When a robot's vertical joint overruns at full speed, two of these parts together absorb about 17 J, an estimate. They lie in a curved channel around the axis.

- Channel: radii 57.5 to 69.5 mm, 15 mm high.
- One end rests on a fixed steel block whose end face covers radii 57.7 to 68.7 mm and is 12 mm high.
- A moving wall stands 66° from that face in its middle position. It must travel 12° freely before it touches the part.
- The wall must then come to rest within a further 15°.
- The part must recover after each stop and stay in place when the wall moves away.
- Room temperature, dry.
- Four per robot, 800 a year.

Between the block and the point of first contact there are 54° of arc, and the part uses all of it. At a mean radius of 63.5 mm that is 60 mm of length, so the strain stays low. A 12° squeeze is 13 mm, or 22 %. Absorbing 8.5 J over that distance takes a peak of about 2 × 8.5/0.0133 = 1.3 kN if the force rises evenly, and somewhat more as the rubber stiffens, to be tested.

Polyurethane of 95 Shore A carries this on a section of 10 × 12 mm. Rubber keeps its volume, so at 22 % squeeze the 120 mm² section grows to about 154 mm². The channel offers 12 × 15 = 180 mm², which leaves room to bulge while still guiding the long, curved piece against buckling.

The profile is constant through its height, so a water jet cuts it from 12 mm sheet. A steel-rule die would leave hollow flanks and ends in rubber this hard and thick. Corners are rounded to 2 mm. Only the end at the block is bonded, so the full length can shorten.

The part in OpenSCAD (millimetres):

```openscad
// Waist buffer.

$fn = 360;

// a piece of a ring; r is its middle radius
bow_r = 63.5;
bow_width = 10;
bow_height = 12;
bow_angle = 54;
bow_corner = 2;

// A wedge along x whose flanks stand at +-half degrees.
module wedge(half, reach = 200) {
    x = reach * cos(half);
    y = reach * sin(half);
    polygon([[0, 0], [x, -y], [reach, 0], [x, y]]);
}

module bow_plan(r, width, angle, corner) {
    offset(r = corner) offset(delta = -corner)
        intersection() {
            difference() {
                circle(r + width / 2);
                circle(r - width / 2);
            }
            wedge(angle / 2);
        }
}

linear_extrude(height = bow_height)
    bow_plan(bow_r, bow_width, bow_angle, bow_corner);
```
